- Closes the outer side of a robotic mower's drive wheel, so that grass and mud don't pack into its ribs. It must come off for access to the wheel's screw.
- Datum: the outer end of the wheel's rim, and the axle.
- Rim: 165 mm bore, 169.6 mm outside. The wheel's ribs end 9 mm inside the datum. Round the rim lies the tyre, which stands 1 mm out of the datum with a bore of 169 mm.
- Catches: four barbs in the bore, 10 mm wide and 90° apart, reach in to 81.2 mm radius. Their undersides lie 4.5 mm inside the datum.
- The screw's head, 9.5 mm wide, stands 2.7 mm out of the datum on the axle.
- It carries two coloured inserts on opposite sides. Their seats lie 3.5 mm outside the datum. Each insert has three 2.8 mm studs, to be heat-staked, at (46, ±36) and (70, 0) mm from the axle.
- To limit the mower's width, nothing may stand out more than 14 mm.
- Sun, rain, knocks against edging stones. 40,000 a year.

Since it has to snap in and live in the sun, the cover is moulded in ASA, which flexes a little and weathers well.

The skirt is 162.2 mm across and passes the barbs with 0.1 mm to spare. Its bead, 163.6 mm across, catches 0.6 mm behind each of them. Only four short barbs hold it, so the skirt can give way between them when the cover is pressed in. A brim seats on the rim's end and sets the depth.

The cover has to come off again unharmed. If bead and barbs met with square faces, 0.6 mm deep, they would lock, so the bead's upper face slopes at 45°: as the cover is prised up, the barbs press the skirt inward and let it go. A plain brim would give a blade no hold, so its underside has a nick 10 mm wide, 2 mm high and 1.5 mm deep, which opens 1 mm above the tyre.

The face is a shallow dome of 580 mm radius, with walls of 2.2 mm, and stays under 11 mm beyond the rim. A sunk band, 2.4 mm deep, crosses it between the two inserts; under it the wheel screw still has 3.7 mm of air. The inserts' studs pass through 2.95 mm holes.

Two jaws in the mould form the bead, and the middle of one forms the nick. The gate is on the skirt's end, which touches nothing and can't be seen.

The model, in build123d:

```python
"""Wheel cover. z points outward along the axle, and the rim's outer end lies at z = 36."""

from functools import cache
from math import atan2, cos, tan
from build123d import *

RIM_R = 85
COVER_R, COVER_Z, COVER_CROWN, COVER_DOME, CROWN_WALL = 82.3, 36, 47, 580, 2.2
INSERT_R, INSERT_CHORD, INSERT_Z = 79, 37, 39.5
BAND = [(-18, 46), (-39, 69)]
CUT = Mode.SUBTRACT
KEEP = Mode.INTERSECT


def outline(corners, z=0, grow=0):
    """The wire through corners (x, y, radius), anticlockwise, moved outward by grow."""
    points, bends = [Vector(c[0], c[1], z) for c in corners], []
    for k, p in enumerate(points):
        a, b = (p - points[k - 1]).normalized(), (points[(k + 1) % len(points)] - p).normalized()
        turn = atan2(a.cross(b).Z, a.dot(b))
        side, out = (1 if turn > 0 else -1), Vector(a.Y + b.Y, -a.X - b.X).normalized()
        p += out * (grow / cos(turn / 2))
        r = max(corners[k][2] + side * grow, 0.3) if len(corners[k]) > 2 and corners[k][2] else 0
        back = r * abs(tan(turn / 2))
        bends.append((p - a * back, p - out * (side * r * (1 / cos(turn / 2) - 1)), p + b * back, r))
    edges = []
    for (start, middle, end, r), after in zip(bends, bends[1:] + bends[:1]):
        if r:
            edges.append(Edge.make_three_point_arc(start, middle, end))
        if (after[0] - end).length > 1e-6:
            edges.append(Edge.make_line(end, after[0]))
    return Wire(edges)


def stack(corners, *levels, on=Plane.XY):
    """A solid through one outline at levels (z, grow)."""
    wires = [outline(corners, *level) for level in levels]
    if any(c[2:] and c[2] for c in corners):
        return on * Solid.make_loft(wires, ruled=True)
    loops = [[e.position_at(0) for e in w.order_edges()] for w in wires]
    sides = [Face(Wire.make_polygon([a[k - 1], a[k], b[k], b[k - 1]])) for a, b in zip(loops, loops[1:]) for k in range(len(a))]
    return on * Solid(Shell(sides + [Face(wires[0]), Face(wires[-1])])).fix()


def spun(profile, at=(0, 0), on=Plane.XY):
    """The profile (r, z, radius) revolved about the upright through at."""
    return on * (Pos(*at) * Solid.revolve(Plane.XZ * Face(outline(profile)), 360, Axis.Z))


def rod(d, z0, z1, at=(0, 0), draft=0, on=Plane.XY):
    """A round of diameter d at z0, which widens by draft toward z1."""
    return spun([(0, z0), (d / 2, z0), (d / 2 + draft * abs(z1 - z0), z1), (0, z1)], at, on)


def spiral(count, *shapes, first=0):
    """Copies of shapes, evenly spaced about the z axis."""
    return [Rot(0, 0, first + k * 360 / count) * s for k in range(count) for s in shapes]


def inside_corners(part, *levels):
    """The edges where two faces meet in a sharp hollow: all of them, or those that lie level at the heights given."""
    normals, corners = {}, ShapeList()
    for face in part.faces():
        for edge in face.edges():
            if edge.length > 0.01 and (not levels or any(all(abs((edge @ t).Z - z) < 0.01 for t in (0, 0.5, 1)) for z in levels)):
                normal = face.normal_at(edge @ 0.5)
                if normal.cross(normals.setdefault(edge, normal)).dot(edge % 0.5) < -0.5:
                    corners.append(edge)
    return corners


BARB_Z = 31.5
NICK = (10, 2, 1.5)  # width, height and depth of a blade's hold under the brim


def dome(down=0.0, foot=27):
    """The cover's domed body, or one that lies deeper inside it."""
    ball = Pos(0, 0, COVER_CROWN - COVER_DOME) * Rot(90, 0, 0) * Solid.make_sphere(COVER_DOME - down)
    return ball & rod(180, foot, COVER_CROWN + 1)


def lens(z0, z1, grow=0.0, slope=0.0):
    """The outline of one insert, widening upward."""
    corners = [(INSERT_CHORD, -42, 3), (INSERT_CHORD + 30, -73), (100, -73), (100, 73), (INSERT_CHORD + 30, 73), (INSERT_CHORD, 42, 3)]
    return stack(corners, (z0, grow), (z1, grow + slope * (z1 - z0))) & Rot(0, 0, 180) * rod(2 * (INSERT_R + grow), z0, z1, draft=slope / 6)


INSERT_PEGS = [(46, -36), (46, 36), (70, 0)]
STUD = 2.8


@cache
def cover_body(wall=0.0):
    (u0, v0), (u1, v1) = BAND
    half = [(-u1 + 14, -v1 - 15), (-u0, -v0, 4), (-u0, v0, 4), (-u1 + 14, v1 + 15)]
    with BuildPart() as body:
        add(dome(wall, 27 - wall))
        add(spun([(0, 20), (COVER_R - 1.3 - wall + 0.3, 20), (COVER_R - 1.3 - wall, 50), (0, 50)]) if wall else
            spun([(0, 28), (COVER_R - 1.5, 28), (COVER_R - 0.5, 30.2), (COVER_R - 0.5, BARB_Z - 0.65), (COVER_R - 1.2, BARB_Z + 0.05), (COVER_R - 1.2, COVER_Z), (RIM_R - 0.7, COVER_Z), (RIM_R - 0.8, COVER_Z + 2.5, 1), (COVER_R - 2, COVER_CROWN - 4), (COVER_R - 2, 50), (0, 50)]), mode=KEEP)  # the bead's upper face slopes at 45 degrees, so that the barbs let it go
        add(spiral(2, lens(INSERT_Z - wall, 50, 0.3 + 0.7 * wall, 0.6)), mode=CUT)
        band = stack(half + [(-u, -v, *r) for u, v, *r in half], (36, -3.5 + wall), (49, 1.7 + wall)) & rod(2 * (75 + wall), 36, 49, draft=0.2)
        add(band - dome(2.4 + wall), mode=CUT)
    return body.part


@cache
def make_wheel_cover():
    with BuildPart() as cover:
        add(cover_body())
        add(cover_body(CROWN_WALL), mode=CUT)
        fillet([e for e in inside_corners(cover.part) if 80 < e.length < 100 and abs((e @ 0.5).Y) < 1 and not cover.part.is_inside(e @ 0.5 - (0, 0, 1))], CROWN_WALL / 2)  # under the crown's folds
        fillet(inside_corners(cover.part, COVER_Z, INSERT_Z - CROWN_WALL), CROWN_WALL / 2)  # both sides of the skirt's root
        add(spiral(2, *[rod(STUD + 0.15, 35, 41, at) for at in INSERT_PEGS]), mode=CUT)
        wide, high, deep = NICK
        add(Solid.make_box(wide, deep + 1, high + 1, Plane((-wide / 2, RIM_R - 0.7 - deep, COVER_Z - 1))), mode=CUT)  # the cover is prised off here
    return cover.part


result = make_wheel_cover()
```
